- Purpose: prop the front right corner of a light fabric roof that overhangs an open cockpit.
- Datum: the axis of the roof's front tube, 25 mm in diameter and running across the vehicle, at the point where the stay meets it.
- Support: a cage strut, 42 mm in diameter. The stay crosses it 1,575 mm behind the datum, 873 mm below and 108 mm further outboard, with the axes 29 mm apart there.
- On the way it passes outside other 42 mm cage tubes. The nearest lies with its axis about 35 mm from the stay's.
- Load: 300 N up or down at the roof's corner, from wind on the cloth.
- Weather: sun, rain and dust.
- Required: one a year.

Wind can push the corner either way, so the stay must resist compression as well as tension. It drops 873 mm over a length of 1,804 mm, and 300 N at the corner becomes 300 × 1,804/873 = 620 N along it. A 25 × 2 mm tube buckles at about 6.1 kN over that length, which is ten times the need.

The thin tube also suits the passage. It and a 42 mm cage tube touch when their axes are 33.5 mm apart, so it just slips past the nearest one. At the supporting strut the axes are closer than that, and a shallow saddle, about 5 mm deep, is notched into the stay's side. It lies in the strut's curve and is welded there.

The front end is notched to the 25 mm roof tube. The rear end is cut square and runs on about 180 mm past the strut. The material is S235, like the tubes that it is welded to. Bare, it would rust in the rain, so it is painted with them after welding.

The model, in FreeCAD:

```python
"""Roof stay right. It is drawn along x, from the brief's datum at its front end.

The tubes are laid out in the vehicle's axes: x to the rear, y to the right, z up."""

import FreeCAD as App
import Part
from FreeCAD import Vector

X = Vector(1, 0, 0)
RAIL_W = 100
FRAME_Y = 950
FRAME_TOP = 1025
RAIL_Y = FRAME_Y - RAIL_W / 2
CAGE, THIN = (42, 2.5), (25, 2)  # tube diameter and wall
FOOT_T = 8
CAGE_LOW, CAGE_TOP, CAGE_TOP_Y = FRAME_TOP + FOOT_T, 2145, 720
ROOF_Z = 2335
ROOF_FRONT = -350


def on_cage(x, z, side, out=0):
    """A point in the leaning plane of one side of the cage."""
    return Vector(x, side * (RAIL_Y + (CAGE_TOP_Y - RAIL_Y) * (z - CAGE_LOW) / (CAGE_TOP - CAGE_LOW) + out), z)


strut_a, strut_b = on_cage(1090, CAGE_LOW, 1), on_cage(1438, CAGE_TOP, 1)
head, knee = on_cage(ROOF_FRONT, ROOF_Z, 1, 62), on_cage(1225, 1462, 1, 29)
stay = (knee - head) * 1.1
front_a, front_b = (on_cage(ROOF_FRONT, ROOF_Z, side, 82) for side in (-1, 1))

# The tube's own axes: x along it from its head, y toward the vehicle's x
x_dir = Vector(stay).normalize()
z_dir = x_dir.cross(X).normalize()
y_dir = z_dir.cross(x_dir)


def local(v):
    return Vector(v.dot(x_dir), v.dot(y_dir), v.dot(z_dir))


def pin(point, way, d, length):
    """A cylinder with its middle at the point."""
    return Part.makeCylinder(d / 2, length, point - way * (length / 2), way)


d, wall = THIN
tube = Part.makeCylinder(d / 2, stay.Length, Vector(0, 0, 0), X)
tube = tube.cut(Part.makeCylinder(d / 2 - wall, stay.Length, Vector(0, 0, 0), X))

# Front end, notched for the roof front tube
way = local(front_b - front_a).normalize()
normal = (X - way * way.x).normalize()
saw = Vector(0.2 * THIN[0] / normal.x, 0, 0)
tube = tube.cut(Part.makeCylinder(d, d, saw, normal * -1))  # the saw takes the notch's thin ears off
tube = tube.cut(pin(Vector(0, 0, 0), way, THIN[0], 4 * d))

# Notch where the stay crosses the aft strut
start, way = local(strut_a - head), local(strut_b - strut_a).normalize()
point = start - way * ((start.y * way.y + start.z * way.z) / (1 - way.x ** 2))
tube = tube.cut(pin(point, way, CAGE[0], 4 * d))

result = tube.removeSplitter()
Part.show(result)
```
